A power connector on a motor is turned by hand, and this part is its fixed bearing. Datum: mounting face and swivel axis, z up, angles from +x.
- Below: a flat seat 29 mm wide, open to 20.5 mm in the middle, with M3 threads on a 22.6 mm square. The flange is to be 28 mm square. The joint is sealed by a 22 x 1.5 O-ring.
- Above: an elbow with a 19.94 mm journal over a 15.96 mm stem. Its shoulder rests at z = 12, its O-ring runs at z = 9.6, and a snap ring sits under z = 0. Over the shoulder its neck is 26 mm across, and from z = 14.5 up its body overhangs the flange.
- A rubber brake sleeve, 20 mm outside, stands at z = 2.5 with three teeth, 3 wide and 2 long, pointing down at 60, 180 and 300 degrees.
- The elbow has a lug at radius 11.4 to 14.4, down to z = 12.3, which must sweep from 210 degrees through 0 to 125. It mustn't turn right round.
- Loads: 3.5 Nm of twist, 4.1 Nm of tilt. IP67, on the outside of the motor. 10,000 a year.

The small notches, pockets and ring groove would be slow to mill, and a zinc die casting brings them all out of the tool. Only the bore and the screw holes are machined.

The bore is 20 mm down to z = 2.5, with a lead-in for the elbow's O-ring. Below it a 2.5 mm lip, bored 16.04 mm, guides the stem and gives the snap ring something to pull against. The journals at two heights take the tilt. The lip is notched 3.2 mm wide for the brake's teeth.

The wall round the bore is 3.3 mm at the collar, and 2.7 mm where the four screw pockets cut into it. The corners slope away from this round collar and hold screw seats at z = 5.5, sunk so that the heads stay below the elbow. A nub at 156 degrees, in the arc that the elbow's lug doesn't need, rises to z = 14.1 and catches it before a full turn. The groove underneath is 1.2 mm deep and squeezes the O-ring by a fifth.

The model, in build123d:

```python
"""Connector base."""

import math
from functools import cache
from build123d import *

DRAFT = 1
SLIP = 0.04
CLEAR = {2: 2.2, 2.5: 2.9, 3: 3.4, 4: 4.5}
GROOVE_W = 2
GROOVE_DEPTH = 1.2
BASE_W, BASE_CORNER, BASE_HOLES, BASE_POCKET_R, BASE_COLLAR_R = 28, 2.5, 22.6, 3.2, 13.3
STEM_D = 16
BASE_RING_D = 22
BASE_H, BASE_SEAT, BASE_LIP = 12, 5.5, 2.5
JOURNAL_D = 20
FRICTION_TEETH = 3
FRICTION_TOOTH_W = 3
NECK_R = 13
ON_BASE = (Align.CENTER, Align.CENTER, Align.MIN)


def level(z, way=1):
    """A sketch plane across Z; way is the side that it faces."""
    return Plane((0, 0, z), x_dir=(1, 0, 0), z_dir=(0, 0, way))


def half_section(*points):
    """Radii and heights, to be revolved about Z."""
    with BuildSketch(Plane.XZ) as s:
        Polygon(*points, align=None)
    return s.sketch


def screw_notch(z, xy, r, toward):
    """Room for a screw's head, open toward the outside."""
    with BuildSketch(level(z)) as s:
        with Locations(Location(xy, toward) * Location((15, 0))):
            SlotCenterToCenter(30, 2 * r)
    return s.sketch


def all_round(part, count=4):
    return [part.rotate(Axis.Z, 360 * k / count) for k in range(count)]


def between(*sketches):
    """The drafted body between like sketches."""
    with BuildPart() as p:
        loft(sketches, ruled=True)
    return p.part


def disc(z, r, xy=(0, 0)):
    with BuildSketch(level(z)) as s:
        with Locations(xy):
            Circle(r)
    return s.sketch


def bore_section(d, mouth, floor, inner_d):
    """Radii and heights of a bored seat with its lead-in, from the mouth to its shoulder."""
    way = math.copysign(1, floor - mouth)
    return [(d / 2 + 0.5, mouth), (d / 2, mouth + 0.5 * way), (d / 2, floor), (inner_d / 2, floor)]


def base_flange(height, seat, toe):
    """A square flange whose corners slope up from the height toe, past the screw seats, to a round collar."""
    shoulder, corner, groove_r = height - 1, BASE_W / math.sqrt(2) - 1, BASE_RING_D / 2
    with BuildPart() as p:
        with BuildSketch():
            RectangleRounded(BASE_W, BASE_W, BASE_CORNER)
        extrude(amount=shoulder, taper=DRAFT)
        for z, half in ((0, corner + 2), (toe, corner + 0.2), (shoulder, BASE_COLLAR_R + 0.3)):
            with BuildSketch(level(z)):
                Rectangle(2 * half, 2 * half, rotation=45)
        loft(ruled=True, mode=Mode.INTERSECT)
        loft([disc(shoulder, BASE_COLLAR_R), disc(height, BASE_COLLAR_R - 0.1)])
        xy = (BASE_HOLES / 2, BASE_HOLES / 2)
        add(all_round(between(screw_notch(seat, xy, BASE_POCKET_R - 0.1, 45), screw_notch(height, xy, BASE_POCKET_R + 0.1, 45))), mode=Mode.SUBTRACT)
        revolve(half_section((groove_r - 0.25, 0), (groove_r + GROOVE_W - 0.05, 0), (groove_r + GROOVE_W - 0.15, GROOVE_DEPTH), (groove_r - 0.15, GROOVE_DEPTH)), Axis.Z, mode=Mode.SUBTRACT)
    return p.part


BASE_CORES_MEET = BASE_LIP + 0.3


@cache
def connector_base_casting():
    bore_r, stem_r = JOURNAL_D / 2 - 0.3, STEM_D / 2 - 0.3
    with BuildPart() as p:
        add(base_flange(BASE_H, BASE_SEAT, BASE_SEAT - 1))
        with BuildSketch(level(BASE_H - 3)):  # a nub keeps the elbow from turning right round
            with PolarLocations(NECK_R + 1, 1, 156):
                RectangleRounded(1.5, 4.5, 0.4)
        extrude(amount=5.1, taper=DRAFT)
        with BuildSketch():
            RectangleRounded(BASE_W, BASE_W, BASE_CORNER)
        extrude(amount=2 * BASE_H, taper=DRAFT, mode=Mode.INTERSECT)
        # the bore, and notches for the friction sleeve's teeth
        with PolarLocations(STEM_D / 2, FRICTION_TEETH, 60):
            Box(JOURNAL_D - STEM_D - 0.5, FRICTION_TOOTH_W + 0.2, BASE_CORES_MEET, align=ON_BASE, mode=Mode.SUBTRACT)
        revolve(half_section((0, 0), (stem_r - 0.1, 0), (stem_r, BASE_CORES_MEET), (bore_r - 0.2, BASE_CORES_MEET), (bore_r + 0.1, BASE_H), (0, BASE_H)), Axis.Z, mode=Mode.SUBTRACT)
    return p.part


BASE_BORE = [*bore_section(JOURNAL_D, BASE_H, BASE_LIP, STEM_D + SLIP), ((STEM_D + SLIP) / 2, -0.5)]
casting = connector_base_casting()
bore = BASE_BORE

with BuildPart() as p:
    add(casting)
    revolve(half_section((0, bore[0][1]), *bore, (0, bore[-1][1])), Axis.Z, mode=Mode.SUBTRACT)
    with GridLocations(BASE_HOLES, BASE_HOLES, 2, 2):
        Hole(CLEAR[3] / 2)

result = p.part
```
